This is the striking end of a welder's chipping hammer. It cracks slag off weld beads. Measure from the centre of its flat rear face, along its axis.

- A steel handle rod, 8 mm in diameter, is fixed to it for good. The rod comes from below, square to the axis and 14 mm from the rear face, and ends on the axis.
- The rear face is fixed to a flat steel sheet, 21 mm wide, which reaches 9.5 mm below the axis and 6.3 mm above it.
- The cutting edge lies parallel to the rod and is at least 15 mm wide.
- For knuckle room the edge stays at least 90 mm from the rear face, even after 5 mm of regrinding. It may not stand more than 113 mm away.
- The edge must still be hard after that grinding.
- Load: 50 N along the axis, and repeated blows.
- 50,000 a year.

The edge must be hard, but the steel neighbours are best welded. C45 allows both, if only the blade is induction hardened and the butt is preheated for welding.

The length is 95.5 mm, which leaves 90.5 mm after 5 mm of grinding. The body is 16 mm round bar. Drop forging flattens its front into a wedge and spreads it to about 19 mm, closing to 16.5 mm at the edge. The sides have 5° of draft, and the tip is forged 2.2 mm thick so that the dies fill. Two ground bevels then make an edge of 70° included.

Where the last grind ends, the blade is 3.7 mm thick, thin enough to harden right through from both faces.

The rod stands in a blind hole of 8.1 mm, drilled to the axis. Beyond the drill point 5.6 mm of steel remains. The butt is ground flat, to sit on the sheet without a gap.

The part in CadQuery (millimetres):

```python
"""Head."""

import math

import cadquery as cq

HEAD_D, HEAD_L, BUTT_R = 16, 95.5, 2
BLADE_X, SWELL_X, SWELL_D = 50, 74, 20  # where the flats begin, and where the bar has spread most
BLADE_W, EDGE_W, TIP_T = 18.5, 16.5, 2.2
BEVEL, EDGE_LAND = 35, 0.2
FORGE_DRAFT, BUTT_STOCK = 5, 0.4
SOCKET_D, SOCKET_DEPTH = 8.1, 8  # blind hole for the shank
SHANK_X = 14


def polar(length, angle):
    return length * math.cos(math.radians(angle)), length * math.sin(math.radians(angle))


def head_forging():
    """The head as it leaves the dies."""
    # round bar, spread toward the blade
    bar = (
        cq.Workplane("XY")
        .moveTo(-BUTT_STOCK, 0)
        .lineTo(-BUTT_STOCK, HEAD_D / 2)
        .lineTo(BLADE_X, HEAD_D / 2)
        .spline([(SWELL_X, SWELL_D / 2)], tangents=[(1, 0), (1, 0)], includeCurrent=True)
        .lineTo(HEAD_L, SWELL_D / 2)
        .lineTo(HEAD_L, 0)
        .close()
        .revolve(360, (0, 0, 0), (1, 0, 0))
        .edges("<X")
        .fillet(BUTT_R)
    )
    # the blade's sides close in toward the edge
    wide = EDGE_W + (BLADE_W - EDGE_W) * HEAD_L / (HEAD_L - SWELL_X)
    sides = (
        cq.Workplane("XY")
        .polyline([(HEAD_L, -EDGE_W / 2), (HEAD_L, EDGE_W / 2), (-BUTT_STOCK, wide / 2), (-BUTT_STOCK, -wide / 2)])
        .close()
        .extrude(HEAD_D, both=True, taper=FORGE_DRAFT)
    )
    # the two flats
    flat = (
        cq.Workplane("XZ")
        .polyline([(HEAD_L, TIP_T / 2), (HEAD_L, HEAD_D), (2 * BLADE_X - HEAD_L, HEAD_D - TIP_T / 2)])
        .close()
        .extrude(SWELL_D, both=True)
    )
    return bar.intersect(sides).cut(flat).cut(flat.mirror("XY"))


# the butt is ground flat
butt_stock = cq.Workplane("YZ").rect(2 * HEAD_D, 2 * HEAD_D).extrude(-HEAD_D)

# ground bevels
edge = (HEAD_L, EDGE_LAND / 2)
dx, dz = polar(HEAD_D, 180 - BEVEL)
bevel = (
    cq.Workplane("XZ")
    .polyline([edge, (HEAD_L, HEAD_D), (edge[0] + dx, edge[1] + dz)])
    .close()
    .extrude(SWELL_D, both=True)
)

# socket, with the drill's point
socket_y = SOCKET_DEPTH - HEAD_D / 2
socket = (
    cq.Workplane("XY", origin=(SHANK_X, socket_y, 0))
    .polyline([(0, -HEAD_D), (SOCKET_D / 2, -HEAD_D), (SOCKET_D / 2, 0), (0, 0.3 * SOCKET_D)])
    .close()
    .revolve(360, (0, 0, 0), (0, 1, 0))
)

result = head_forging().cut(butt_stock).cut(bevel).cut(bevel.mirror("XY")).cut(socket)
```
